Four posts carry the bar shelf of a rebar bender above its sheet-metal table, so 3,200 are needed a year for 800 machines. Measured from the table's top, the shelf's underside must lie 40 mm up, which brings it level with the bending disc; an M6 bolt from below reaches 13.5 mm up through a 6.6 mm hole in the table, and a countersunk M5 screw reaches 11 mm down from the shelf. With 8 kg of bar on the shelf's free end, 344 mm beyond the outer pair, and the shelf's own weight, an outer post is pressed with about 105 N and an inner one pulled with about 45 N, under a roof but among cement dust and scale.

Height is the one dimension that counts, because it sets the shelf level with the disc. A round post parted from 14 mm bright bar gives two square ends 40 mm apart with very little work, which matters at 3,200 a year.

The load is small: 105 N on a 14 mm post is under 1 MPa. The diameter serves the threads and the seats instead, and leaves 4 mm of wall round the M6.

The lower end is tapped M6, 15.5 mm deep, and the upper end M5, 13 mm deep. Each is 2 mm deeper than its screw reaches, so the screw clamps before it runs out of thread. The M5's core hole of 4.2 mm runs right through, and lets the blackening bath drain out. Both ends have a 0.5 mm chamfer. S235 is strong enough and turns from stock bar.

CAD program (FreeCAD, mm):

```python
"""Shelf post."""

import FreeCAD as App
import Part
from FreeCAD import Vector

TABLE_Z = 760
WORK_Z = 805
SHELF_T = 5
SHELF_POST_D, SHELF_POST_H = 14, WORK_Z - SHELF_T - TABLE_Z
POST_THREADS = (15.5, 13)  # M6 below and M5 above
PITCH = {3: 0.5, 4: 0.7, 5: 0.8, 6: 1, 8: 1.25, 10: 1.5, 12: 1.75, 14: 2}


def tapped(d, depth):
    """A blind tapped hole up from z = 0, with its core hole and the drill's point."""
    core, drilled = round(d - PITCH[d], 1), depth + 2.5 * PITCH[d]
    thread = Part.makeCylinder(d / 2, depth)
    drill = Part.makeCylinder(core / 2, drilled)
    point = Part.makeCone(core / 2, 0, 0.3 * core, Vector(0, 0, drilled))
    return thread.multiFuse([drill, point]).removeSplitter()


post = Part.makeCylinder(SHELF_POST_D / 2, SHELF_POST_H)
post = post.makeChamfer(0.5, [e for e in post.Edges if isinstance(e.Curve, Part.Circle)])
post = post.cut(Part.makeCylinder(4.2 / 2, SHELF_POST_H))
post = post.cut(Part.makeCylinder(5 / 2, POST_THREADS[1], Vector(0, 0, SHELF_POST_H - POST_THREADS[1])))  # M5
post = post.cut(tapped(6, POST_THREADS[0]))

result = post.removeSplitter()
Part.show(result)
```
